Two mirrored plates join a toggle clamp's grip to its linkage; this right-hand one carries 2.2 kN between its pivots and half of a 250 N hand force 110 mm behind the front pivot. From that pivot, a 5.2 mm rivet through the arm, the link's 5.2 mm rivet lies 23.2 mm behind and 6.3 mm below; the arm's face stands 6.83 mm from the clamp's mid-plane, and the link with its washer reaches 9.07 mm. The grip's pocket, centred 10.4 mm out, opens 79.5 mm behind and 5.3 mm below the pivot and slopes down 6° rearward for 26.5 mm, 1.8 to 10.3 mm above that point, tapering to 7.5 mm high, with a catch window in its floor 7.9 to 12.9 mm in; shut, it must stop level on a wall top 14.1 mm below the pivot and 6.9 to 9.6 mm out, in 100,000 indoor clamps a year.

A flat plate with one jog and one bent foot suits a progressive die. I make it from 2.66 mm C45 strip, hardened.

The front lies against the arm. Behind it a 30° jog moves the plate 2.24 mm outward, to clear the link and its washer.

That leaves the rear part over only 0.5 mm of the wall it must stop on. A foot 62 to 67 mm behind the pivot is therefore bent inward by 45°, and its edge lands on the wall's top, 7.9 mm from the mid-plane.

The neck ahead of the foot is 11.8 mm deep at its narrowest. The hand bends it there with 125 N × 65 mm, or 8,125 / 61.7 = 132 MPa.

The tail is a tang 26 mm long that tapers from 8.5 to 7.5 mm, so it enters the grip easily and ends up tight. A 0.7 mm barb on its lower edge snaps into the window. Both rivet holes are 5.3 mm, to pass the 5.2 mm shoulders.

CAD program (CadQuery, mm):

```python
"""Right handle."""

from math import cos, radians, sin, tan
import cadquery as cq

SHEET, BEND_R = 2.66, 4  # base, walls, cross plates, arm and handle
RIGHT, LEFT = -1, 1  # sign of Y
RIVET_HOLE = {RIGHT: 5.3, LEFT: 4.3}
FRONT_PLATE_X = -24.3
ROD_Z = 15
SLIDER_NOSE = 0.4
SLIDER_RISE = 10.7
CAM_L = 9.5
LINK_L = 17.5
ARM_Y = 5.5
KNUCKLE = (6.5, 24.8)
NOSE_Y, HANDLE_Y, HANDLE_JOG_X, HANDLE_JOG = ARM_Y + SHEET, 10.4, -10.3, 30
FOOT_REAR, FOOT_FRONT, FOOT_TOE, FOOT_Z = -67, -58.6, -61.8, -7.5
FOOT_BEND, FOOT_L = 45, 2.7
GRIP_AT, GRIP_TILT = (-79.5, -5.3), 6
TANG_L, TANG_BOTTOM, TANG_TOP, TANG_TAPER, BARB_X, BARB = 26, 1.8, 10.3, 0.5, -8, 0.7
ARM_PIVOT, ARM_ANGLE, HANDLE_ANGLE, CAM_ANGLE, LINK_ANGLE = (13.5, 8.5), 11, -39, 27, 52


def turned(point, angle, origin=(0, 0)):
    """A point (x, z, ...) of a frame that stands at origin, raised by angle."""
    x, z, *rest = point
    c, s = cos(radians(angle)), sin(radians(angle))
    return (origin[0] + c * x - s * z, origin[1] + s * x + c * z, *rest)


HANDLE_PIVOT = turned(KNUCKLE, ARM_ANGLE, ARM_PIVOT)
CAM_PIVOT = (FRONT_PLATE_X - SHEET / 2 - SLIDER_NOSE, ROD_Z + SLIDER_RISE)
LINK_PIVOT = turned((CAM_L, 0), CAM_ANGLE, CAM_PIVOT)
TOGGLE = turned((LINK_L, 0), LINK_ANGLE, LINK_PIVOT)
HANDLE_TOGGLE = turned((TOGGLE[0] - HANDLE_PIVOT[0], TOGGLE[1] - HANDLE_PIVOT[1]), -HANDLE_ANGLE)
HANDLE_JOG_LINE = [(HANDLE_JOG_X - (HANDLE_Y - NOSE_Y) / tan(radians(HANDLE_JOG)), HANDLE_Y), (HANDLE_JOG_X, NOSE_Y)]
TANG_OUTLINE = [
    (0, 12.4, 0), (0, TANG_TOP, 0), (-TANG_L, TANG_TOP - TANG_TAPER, 2), (-TANG_L, TANG_BOTTOM + TANG_TAPER, 2),
    (BARB_X - 4, TANG_BOTTOM + 0.25, 0), (BARB_X, TANG_BOTTOM + 0.15 - BARB, 0), (BARB_X, TANG_BOTTOM + 0.15, 0), (0, TANG_BOTTOM, 0)]
HANDLE_OUTLINE = [
    (5.5, -5.4, 5.1), (5.5, 5.1, 5.1), (-52, 8.7, 300), *(turned(p, GRIP_TILT, GRIP_AT) for p in TANG_OUTLINE),
    (FOOT_REAR, -3.8, 1.5), (FOOT_REAR, FOOT_Z, 0), (FOOT_FRONT, FOOT_Z, 0), (-42, 0.6, 27),
    (-22.9, -13.2, 5.4), (-16, -7.6, 4), (-8.5, -5.4, 4)]


def outline(corners):
    """A sketch from corners (x, y, radius)."""
    points = [c[:2] for c in corners]
    sketch = cq.Sketch().polygon([*points, points[0]])
    for x, y, radius in corners:
        if radius:
            sketch = sketch.reset().vertices(cq.NearestToPointSelector((x, y, 0))).fillet(radius)
    return sketch.reset()


def bent_section(jog, angle, thickness=SHEET, radius=BEND_R):
    """The edge view of a sheet that jogs down by angle, from the bends of its middle line."""
    (x1, y1), (x2, y2) = jog
    t = thickness / 2
    s = t * tan(radians(angle / 2))
    return outline([
        (-150, y1 - t, 0), (x1 - s, y1 - t, radius), (x2 - s, y2 - t, radius + thickness), (150, y2 - t, 0),
        (150, y2 + t, 0), (x2 + s, y2 + t, radius), (x1 + s, y1 + t, radius + thickness), (-150, y1 + t, 0)])


def jogged(corners, jog, jog_angle, holes, hole_d):
    """A left-hand side plate with pivot holes, jogged along a line."""
    sheet = cq.Workplane("XY").placeSketch(bent_section(jog, jog_angle)).extrude(100, both=True)
    return (
        cq.Workplane("XZ")
        .placeSketch(outline(corners))
        .extrude(20, both=True)
        .pushPoints(holes)
        .circle(hole_d / 2)
        .cutThruAll()
        .intersect(sheet)
    )


def handed(left, side):
    return left if side == LEFT else left.mirror("XZ")


side = RIGHT

handle = jogged(HANDLE_OUTLINE, HANDLE_JOG_LINE, HANDLE_JOG, [(0, 0), HANDLE_TOGGLE], RIVET_HOLE[side])

# the foot is bent inward and lands on the wall, just past centre
axis_y = HANDLE_Y - SHEET / 2 - BEND_R
sections = []
for share in (0, 1 / 3, 2 / 3, 1):
    width = FOOT_FRONT - FOOT_REAR + share * (FOOT_TOE - FOOT_FRONT)
    section = cq.Workplane("XY", origin=(FOOT_REAR + width / 2, HANDLE_Y, FOOT_Z)).rect(width, SHEET).val()
    sections.append(section.rotate(cq.Vector(0, axis_y, FOOT_Z), cq.Vector(-1, axis_y, FOOT_Z), share * FOOT_BEND))
bend = cq.Solid.makeLoft(sections)
toe = cq.Solid.extrudeLinear(
    sections[-1], [], cq.Vector(0, -FOOT_L * sin(radians(FOOT_BEND)), -FOOT_L * cos(radians(FOOT_BEND))))
handle = handle.union(cq.Workplane(obj=bend)).union(cq.Workplane(obj=toe))

result = handed(handle, side)
```
